Users of a fibre tester change the adapter on its optical port by hand, sometimes in gloves. We need the piece that clamps the adapter to the port.

Datum: the port's front face, on its axis, positive outward. The port has an M14 x 0.75 male thread from −4.2 to 0, with a 0.5 mm chamfer at its end. Behind it, a hexagonal collar begins at −5.5. The adapter's flange, 12.6 mm in diameter and 1.5 mm thick, lies on the face. Its barrel is 8 mm in diameter, and the cable plug's thread on it begins at +3.5 and must stay free.

The nearest wall is 11.5 mm from the axis. A cable may pull with 50 N. Expect dust, drizzle and frequent handling. Volume: 8,000 a year.

It works as a union nut: a thread on the port and an inward lip over the adapter's flange. Brass C360 turns cleanly, runs well on a fine thread and takes nickel against wear and sweat.

The lip has a 9.5 mm bore, which passes the 8 mm barrel and covers the flange by 1.55 mm all round. It is 1.2 mm thick. A 50 N pull shears it at the flange's edge, over π x 12.6 x 1.2 = 48 mm², about 1 MPa.

The ring reaches from −4 to +2.7. At the back it stays 1.5 mm off the collar, so it always tightens on the flange. At the front it leaves 0.8 mm before the plug's thread.

About 3.5 mm of thread engages, more than four turns. A relief 1.3 mm long and 14.3 mm wide gives the threading tool room to run out before the lip. The outside is 17 mm, 3 mm clear of the wall. Smooth, it would give gloves too little hold, so it has a straight knurl: 67 grooves at 0.8 mm pitch, 0.35 mm deep, which leave 1 mm of wall over the relief. The knurl is cut rather than rolled, so that the outside stays at 17 mm.

The part in FreeCAD (millimetres):

```python
"""Knurled ring. z = 0 is its back end, 4 mm behind the port's front face; z runs outward."""

import FreeCAD as App
import Part
from FreeCAD import Vector

RELIEF = 1.3
PORT_THREAD = 14
NUT_D = 17
NUT_L = 6.7
NUT_DEPTH = 5.5
NUT_BORE = 9.5
KNURL_GROOVES = 67  # 0.8 pitch round the outside
KNURL_DEPTH = 0.35


def turned(profile):
    """A round piece from its half section (diameter, z)."""
    points = [Vector(d / 2, 0, z) for d, z in profile]
    face = Part.Face(Part.makePolygon(points + points[:1]))
    return face.revolve(Vector(0, 0, 0), Vector(0, 0, 1), 360)


neck, relief = NUT_DEPTH - RELIEF, PORT_THREAD + 0.3

# Straight knurl: 90 degree grooves, cut so that the outside keeps its diameter
r = NUT_D / 2
square = Part.makePolygon([
    Vector(r + KNURL_DEPTH, 0, -1),
    Vector(r, KNURL_DEPTH, -1),
    Vector(r - KNURL_DEPTH, 0, -1),
    Vector(r, -KNURL_DEPTH, -1),
    Vector(r + KNURL_DEPTH, 0, -1),
])
groove = Part.Face(square).extrude(Vector(0, 0, NUT_L + 2))
grooves = [
    groove.rotated(Vector(0, 0, 0), Vector(0, 0, 1), i * 360 / KNURL_GROOVES)
    for i in range(KNURL_GROOVES)
]

result = turned([(PORT_THREAD, 0), (NUT_D - 0.6, 0), (NUT_D, 0.3), (NUT_D, NUT_L - 0.3), (NUT_D - 0.6, NUT_L), (NUT_BORE, NUT_L),
                 (NUT_BORE, NUT_DEPTH), (relief, NUT_DEPTH), (relief, neck), (PORT_THREAD, neck)]).cut(grooves)
Part.show(result)
```
